- Job: end stop for the vertical axis of a robot arm that must turn 185° each way, so the stop itself has to move aside.
- Datum: middle of the floor of a greased channel in the base. The channel is 54 wide, 284 long and 12 deep, with 9 mm corner radii. The vertical axis stands 355 ahead of it.
- A finger on the turning drum, with a Ø50 ball at 293 from the axis, pushes the stop along the channel, 43 above the floor.
- Everything else on the drum stays within 267 of the axis.
- Side walls stand 145 to each side at that height; a lid lies 88 above the floor.
- Two bought buffers, Ø50 x 55, each with an M8 x 20 screw that reaches 12 beyond it, meet the walls 43 above the floor.
- Load: 11 kN m of drive torque at the finger. Dust and grease.
- 150 a year.

The finger pushes with 11 000 / 0.29 = 38 kN, well ahead of the channel, so this is a short, thick lever on a slide. I mill it in one piece from quenched and tempered 42CrMo4.

The runner is 53.8 x 96 x 16: 0.2 of play across the channel, and enough length not to skew when it is pushed off-centre. Its 10 mm corners clear the channel's 9.

The blade is 32 thick. It ends 82 ahead of the datum, 6 clear of the drum's parts, and overlaps the finger. Where it leaves the runner it is 71 high: 38 000 x 38 / (71 x 32² / 6) = 119 MPa, modest for this steel. Its top is 87 above the floor, so the lid, 1 mm higher, keeps the stop down.

One M8 thread right through the blade takes both buffer screws, 12 from each side. The buffers then touch after 145 - 16 - 55 = 74 of travel, and the runner reaches the channel's end 20 later.

The model, in CadQuery:

```python
"""Drag stop. The striker pushes it along its greased channel, so that J1 travels more than a full turn; the lid keeps it down.

A buffer meets the box's wall at 186.5 degrees, and 20 further on the runner meets the channel's end. The striker's ball then still lies on the blade's flat flank."""

import cadquery as cq

BOX_TOP = 310
BOX_SHELF = 234
DRAG_X, DRAG_FLOOR, DRAG_CHANNEL = -355, BOX_SHELF - 12, (54, 284, 9)  # the channel of the J1 stop: x and y, and its corners
STRIKER_MIDDLE = 265
RUNNER = (DRAG_CHANNEL[0] - 0.2, 96, 10)  # x and y, and its corners
RUNNER_HIGH, BLADE_HALF, BLADE_TIP, BLADE_TOP = 16, 16, -273 - DRAG_X, BOX_TOP - 1 - DRAG_FLOOR
J1_BUFFER_BOLT = 8

runner = (
    cq.Workplane("XY")
    .box(RUNNER[0], RUNNER[1], RUNNER_HIGH, centered=(True, True, False))
    .edges("|Z")
    .fillet(RUNNER[2])
)

blade = (
    cq.Workplane("XY", origin=(-RUNNER[0] / 2, 0, RUNNER_HIGH))
    .box(BLADE_TIP + RUNNER[0] / 2, 2 * BLADE_HALF, BLADE_TOP - RUNNER_HIGH, centered=(False, True, False))
    .edges("|Z and <X")
    .fillet(2)
    .edges("|Z and >X")
    .fillet(4)
)

buffer_thread = (
    cq.Workplane("XZ", origin=(0, 0, STRIKER_MIDDLE - DRAG_FLOOR))
    .circle(J1_BUFFER_BOLT / 2)
    .extrude(BLADE_HALF, both=True)
)

result = runner.union(blade).cut(buffer_thread)
```
